A pulsation damper and the filter above it are joined by this line, which carries HF, HCl, H2O2 or NH4OH, one per cabinet, at up to 5 bar and 15 to 35 °C. Metal must not touch the liquid.

Datum: the tube's seat in the damper's fitting; x to the right, y to the rear, z up.
- The damper's fitting points left. The filter's also points left, with its seat at (-28, 24, 725).
- Both take 19.05 x 1.57 mm flared tube and cover its last 22 mm with a nut.
- The filter's bowl, x = 10 to 106, is unscrewed and lowered as far as z = 114. It needs that way free, and room for a hand beside it.
- A wall stands at x = -167.
- Needed: 20 a year.

At 5 bar the given tube sees 0.5 x 8.0 / 1.57 = 2.5 MPa round its wall, a low stress for PFA, which also resists the four chemicals and can be flared. The line is bent hot from one length, so its only joints are the two fittings.

Both fittings point left, so a C shape needs just two bends. Its long leg runs at x = -122, where it leaves 35 mm to the wall and 122 mm to the bowl for the hand. The leg leans to the rear by 24 mm over its height, which takes up the offset of the fittings without a third bend.

The bends have a radius of 40 mm and leave 82 and 54 mm straight for flaring and nuts. Over 20 K the long leg grows by about 2 mm; the two short legs bend a little and spare the fittings.

The part in OpenSCAD (millimetres):

```openscad
// Filter line.

$fn = 192;
eps = 0.01;

function about(centre, size) = [centre - size / 2, centre + size / 2];

DEPTH = 900;
WALL = 15;
INNER_Y = [WALL, DEPTH - WALL];
BOARD = 20;
BOARD_Y = INNER_Y[1] - BOARD;
TUBE_D = 19.05;
TUBE_WALL = 1.57;
TUBE_R = 40;
TUBE_SEAT = 28;
PUMP_X = 520;
PUMP_Z = [975, 680];
PUMP_SIDE = 140;
PUMP_CENTRE = 64;
PUMP_HEAD = 54;
PUMP_LENGTH = PUMP_CENTRE + 2 * PUMP_HEAD;
MANIFOLD = [PUMP_LENGTH + 12, 70, 40];
MANIFOLD_RISE = (PUMP_SIDE + MANIFOLD[2]) / 2;
FOOT_PLATE = [60, 284, 12];
PIPE_Y = BOARD_Y - FOOT_PLATE[2] - PUMP_SIDE / 2;
BLOCK_DEPTH = 60;
BASE_DEPTH = 40;
COMMON_DEPTH = 42;
VALVE_Y = BOARD_Y - BASE_DEPTH - BLOCK_DEPTH;
COMMON_Y = VALVE_Y + COMMON_DEPTH;
TUBE_STUB = 50;
FILTER_X = 240;
FILTER_Z = 1790;
FILTER_SIDE = 116;
DAMPER_X = PUMP_X - (MANIFOLD[0] + PUMP_SIDE) / 2 - TUBE_SEAT - TUBE_STUB;  // close-coupled to the process pump
DAMPER_Z = PUMP_Z[0] + MANIFOLD_RISE;
FILTER_LOOP_X = 60;
DAMPER_SEAT = DAMPER_X - PUMP_SIDE / 2 - TUBE_SEAT;
FILTER_SEATS = about(FILTER_X, FILTER_SIDE + 2 * TUBE_SEAT);
FILTER_LINE = [
    [DAMPER_SEAT, PIPE_Y, DAMPER_Z],
    [FILTER_LOOP_X, PIPE_Y, DAMPER_Z],
    [FILTER_LOOP_X, COMMON_Y, FILTER_Z],
    [FILTER_SEATS[0], COMMON_Y, FILTER_Z]
];

path = [for (p = FILTER_LINE) p - FILTER_LINE[0]];

// The line lies in one plane, tilted about x
riser = path[2] - path[1];
rise = norm(riser);
tilt = atan2(riser[1], riser[2]);
loop_x = path[1][0];
bend_x = loop_x + TUBE_R;

// Straight along x, from x0 to x1
module straight(r, x0, x1) {
    translate([x0, 0, 0])
        rotate([0, 90, 0])
            cylinder(r = r, h = x1 - x0);
}

// Quarter bend about the origin, starting at the given angle
module bend(r, start) {
    rotate([0, 0, start])
        rotate_extrude(angle = 90)
            translate([TUBE_R, 0])
                circle(r);
}

// Solid rod along the line, drawn in XY, its ends extended by extra
module rod(r, extra = 0) {
    straight(r, bend_x - eps, path[0][0] + extra);
    translate([bend_x, TUBE_R, 0])
        bend(r, 180);
    translate([loop_x, TUBE_R - eps, 0])
        rotate([-90, 0, 0])
            cylinder(r = r, h = rise - 2 * TUBE_R + 2 * eps);
    translate([bend_x, rise - TUBE_R, 0])
        bend(r, 90);
    translate([0, rise, 0])
        straight(r, bend_x - eps, path[3][0] + extra);
}

rotate([90 - tilt, 0, 0])
    difference() {
        rod(TUBE_D / 2);
        rod(TUBE_D / 2 - TUBE_WALL, extra = 1);
    }
```
